In each tower of a wafer flipper an endless toothed belt, 650 mm long, joins two pulleys 274 mm apart. The straight path round them measures only 649.3 mm. A ball bearing, 20 × 32 × 7 mm, runs on the belt's back as an idler; this part carries it and sets the tension. Belts from 649.5 to 651 mm should be usable.

The tower's upright offers one M4 thread, 10 mm deep, 124 mm below the upper pulley's axis. Its cap screw has a 7 mm head, with a large washer, 12 mm across and 1 mm thick, under it. The belt's middle runs 14.5 mm in front of the upright's face. When straight, its back passes 5.3 mm to the inner side of the thread's axis.

The belt carries up to 82 N, if one head alone runs into its stop. The fitter works from the front, through the tower's open side, with belt and pulleys in place; there is no room for a spanner from the side. The bearing's inner ring is about 23.8 mm across at its face. Two per flipper, 80 a year.

With a single thread to hold it, the idler is best set by turning: the bearing sits on a round stud whose screw hole is 6 mm off centre. Stainless 303, turned, gives the bearing a true seat.

Swinging it moves the bearing 6 mm either way. With its radius of 16 mm it then presses the belt in by 4.7 to 16.7 mm. The deepest position takes up 16.7² / 2 × (1/124 + 1/150) = 2.1 mm, enough for a belt of 651.4 mm. More offset would cost wall: beside the 4.5 mm screw hole, 1.75 mm of the 20 mm seat remain.

The foot is 11 mm high, which centres the 7 mm bearing on the belt. It is 23 mm wide, so it touches only the inner ring. In front the washer keeps the bearing on: it reaches 6 + 6 = 12 mm from the stud's axis, 2 mm beyond the seat. The screw's head alone would reach only 9.5 mm and miss the ring, so the washer must not be left out.

A blind 4 mm hole opposite the screw takes a tommy pin from the front. The fitter turns the stud with it and tightens the M4. The belt pushes back with about 82 × 16.7 × (1/124 + 1/150) = 20 N, which the clamped foot holds by friction.

The model, in CadQuery:

```python
"""Eccentric. Swung about its screw by a tommy pin, through the open panel, it presses the idler on the belt's back."""

import cadquery as cq

EDGE = 0.5
CLEAR = {2: 2.4, 2.5: 2.9, 3: 3.4, 4: 4.5, 5: 5.5, 6: 6.6, 8: 9}
B6804_BORE, B6804_WIDTH = 20, 7
PULLEY_FACE = 7
PULLEY_FLANGE = 1
UPRIGHT_T = 20
HEAD_PULLEY_HUB_L = 2
HEAD_PULLEY_AT = 28  # its hub, from the tower's inner face
BELT_AT = HEAD_PULLEY_AT + HEAD_PULLEY_HUB_L + PULLEY_FLANGE + PULLEY_FACE / 2
ECCENTRICITY = 6
ECCENTRIC_D, TOMMY_D, TOMMY_L = 23, 4, 8
ECCENTRIC_FOOT = BELT_AT - B6804_WIDTH / 2 - UPRIGHT_T

eccentric = (
    cq.Workplane("XY")
    .circle(ECCENTRIC_D / 2)
    .extrude(ECCENTRIC_FOOT)
    .faces(">Z")
    .workplane()
    .circle(B6804_BORE / 2)
    .extrude(B6804_WIDTH)
    .faces(">Z")
    .edges()
    .chamfer(EDGE)
    .faces(">Z")
    .workplane(origin=(0, 0, 0))
    .pushPoints([(0, ECCENTRICITY)])
    .hole(CLEAR[4])
    .pushPoints([(0, -ECCENTRICITY)])
    .hole(TOMMY_D, TOMMY_L)
)

result = eccentric
```
